Two lens barrels sit side by side in a transceiver's metal frame, half sunk in a saddle, and this part clamps them from below and completes the radio shield there. Their necks are 3.2 in diameter and 1.3 long, at y ±3.125, z 3.6 (mm from the midline and the module's underside), with 4.2 flanges in front; fibre plugs push each barrel rearward with up to 10 N. The frame's side walls have slots 1.25 wide, open below, up to z 3.6 and out to y ±6.57. After fitting, a stud at y ±5.88 is staked over each end, its head bearing at z 0.4. A thin sheet-metal floor, its inner face at z 0.15, then slides over from the rear and must touch the part. The yearly number is 500,000.

A shield wants metal from wall to wall, so the part is a plate 13.14 mm wide that fills the frame up to the barrels' axes. With two half-round seats and a stepped lower edge it is a plain profile. That suits a zinc die casting pulled along its thickness, with no slides; it is tumbled and nickel plated.

The thickness is 1.27: 0.02 tight in the slots, so that it stays put until it is staked, and 0.03 less than the necks' length. The seats are 3.17 across and pinch the 3.2 necks lightly. The plate's front face shares the flanges' push with the saddle. Even 10 N on one whole flange is only 1.7 MPa.

At both ends the lower edge steps up to z 0.4 for the stakes. In the middle a foot 4 mm wide reaches down to 0.12, so it presses the floor by 0.03 and earths it. A 0.15 chamfer round the rear face leads the plate into the slots and the floor over the foot.

The model, in OpenSCAD:

```openscad
// Retainer. The lower half of the bulkhead: it clamps the optics on the saddle and closes the shield round their necks.

$fn = 96;

WIDTH = 13.5;
PORT_PITCH = 6.25;
AXIS_Z = 3.6;
PORT_Y = [PORT_PITCH / 2, -PORT_PITCH / 2]; // transmit, receive
T = 0.15;
EAR_Z = 0.4;
LEAD_IN = 0.15;
NECK_Z = T + 0.03; // the frame's underside here; the cover's floor slides past it with 0.03 to spare
NECK_W = WIDTH - 2 * NECK_Z;
SADDLE_X = 14.35;
NECK_D = 3.2;
NECK_L = 1.3;
SEAT_D = NECK_D - 0.03;
RETAINER_T = NECK_L - 0.03;
FOOT_W = 4.0;
FOOT_Z = T - 0.03; // the retainer's foot springs the cover's floor and earths it
STEP_Y = 5.3;
eps = 0.01;

half = [
    [FOOT_W / 2, FOOT_Z],
    [FOOT_W / 2 + 0.5, NECK_Z],
    [STEP_Y - 0.5, NECK_Z],
    [STEP_Y, EAR_Z],
    [NECK_W / 2, EAR_Z],
    [NECK_W / 2, AXIS_Z],
];
outline = concat(half, [for (i = [len(half) - 1 : -1 : 0]) [-half[i].x, half[i].y]]);

// inward unit normal of the edge a-b of a counter-clockwise outline
function normal(a, b) = [a.y - b.y, b.x - a.x] / norm(b - a);

// outline moved inward by d, with sharp corners
function inset(p, d) = let (n = len(p)) [
    for (i = [0 : n - 1])
        let (
            u = normal(p[(i + n - 1) % n], p[i]),
            v = normal(p[i], p[(i + 1) % n])
        )
        p[i] + d * (u + v) / (1 + u * v)
];

// plate of thickness h along +x, its outline in y and z, chamfered by c round the far face
module chamfered_plate(p, h, c) {
    n = len(p);
    polyhedron(
        points = concat(
            [for (q = p) [0, q.x, q.y]],
            [for (q = p) [h - c, q.x, q.y]],
            [for (q = inset(p, c)) [h, q.x, q.y]]
        ),
        faces = concat(
            [[for (i = [0 : n - 1]) i]],
            [[for (i = [n - 1 : -1 : 0]) 2 * n + i]],
            [for (k = [0, n], i = [0 : n - 1]) [k + i, k + n + i, k + n + (i + 1) % n]],
            [for (k = [0, n], i = [0 : n - 1]) [k + i, k + n + (i + 1) % n, k + (i + 1) % n]]
        )
    );
}

// bore for one neck, flared at the far face
module seat() {
    r = SEAT_D / 2;
    rotate([0, 90, 0])
        rotate_extrude()
            polygon([
                [0, -eps],
                [r, -eps],
                [r, RETAINER_T - LEAD_IN],
                [r + LEAD_IN + eps, RETAINER_T + eps],
                [0, RETAINER_T + eps],
            ]);
}

module retainer() {
    translate([SADDLE_X, 0, 0])
        difference() {
            chamfered_plate(outline, RETAINER_T, LEAD_IN); // leads it into the walls, and the cover over it
            for (y = PORT_Y)
                translate([0, y, AXIS_Z])
                    seat();
        }
}

retainer();
```
